- Clamps a printer's hot end to its moving head. The hot end must come out for service without taking its neck apart.
- Datum: hot end's axis, on the head's flat top; y rearward.
- Hot end: a groove 12 in diameter and 6 high, between rings 16 across. The groove's lower edge lies 0.1 below the head's top.
- The head has four pilot holes for 2.9 mm screws, at (±13, -3) and (±13, 7.5).
- Two M3 threaded posts stand at (±21, 0) and carry a circuit board and a cable grip.
- Load: the filament pushes along the axis with up to 73 N. Any rocking shows in the print.
- The neck gets warm, and the grip must not slacken.
- Annual need: 4.

A closed ring cannot pass over the 16 mm rings, so the part is a fork that slides into the groove from the side. Its mouth is 12.1 wide, 0.1 more than the neck.

That play would let the nozzle rock. An M3 screw therefore runs across the mouth: clear through one prong, threaded in the other. It draws the prongs together and, lying only 0.05 from the neck, also stops the hot end from sliding out.

The thickness is 5.9, which leaves 0.1 in the groove. Quarter-inch plate is faced down to it after the laser has cut the outline.

The body is 34 by 22 and takes the four 3.2 screw holes. Narrow ears reach out to the two M3 threads for the posts, so board and cable grip need no bracket of their own. Aluminium holds these threads and does not creep on a warm neck.

CAD program (CadQuery, mm):

```python
"""Collar."""

import cadquery as cq

groove_d = 12
groove_h = 6
collar_t = groove_h - 0.1
collar_screw_x = 13
head_post_x = 21

collar_screws = [(side * collar_screw_x, y) for side in (-1, 1) for y in (-3, 7.5)]
collar_half, collar_depth, fork_d = collar_screw_x + 4, 22, groove_d + 0.1
head_posts = [(side * head_post_x, 0) for side in (-1, 1)]
pinch_seat = cq.Workplane("YZ", origin=(collar_half, -groove_d / 2 - 1.55, collar_t / 2))


def collar_blank():
    ears = cq.Workplane("XY").slot2D(2 * head_post_x + 9, 9).extrude(collar_t)
    fork = (
        cq.Workplane("XY")
        .moveTo(-fork_d / 2, -collar_depth)
        .lineTo(-fork_d / 2, 0)
        .threePointArc((0, fork_d / 2), (fork_d / 2, 0))
        .lineTo(fork_d / 2, -collar_depth)
        .close()
        .extrude(collar_t)
    )
    return (
        cq.Workplane("XY")
        .rect(2 * collar_half, collar_depth)
        .extrude(collar_t)
        .edges("|Z")
        .fillet(1)
        .union(ears)
        .cut(fork)
    )


def make_collar():
    """A fork in the hot end's groove; a screw across its mouth draws it tight on the neck."""
    return (
        collar_blank()
        .faces(">Z")
        .workplane(origin=(0, 0, 0))
        .pushPoints(collar_screws)
        .hole(3.2)
        .faces(">Z")
        .workplane(origin=(0, 0, 0))
        .pushPoints(head_posts)
        .hole(3)
        .cut(pinch_seat.circle(3 / 2).extrude(-2 * collar_half))
        .cut(pinch_seat.circle(3.2 / 2).extrude(-collar_half))
    )


result = make_collar()
```
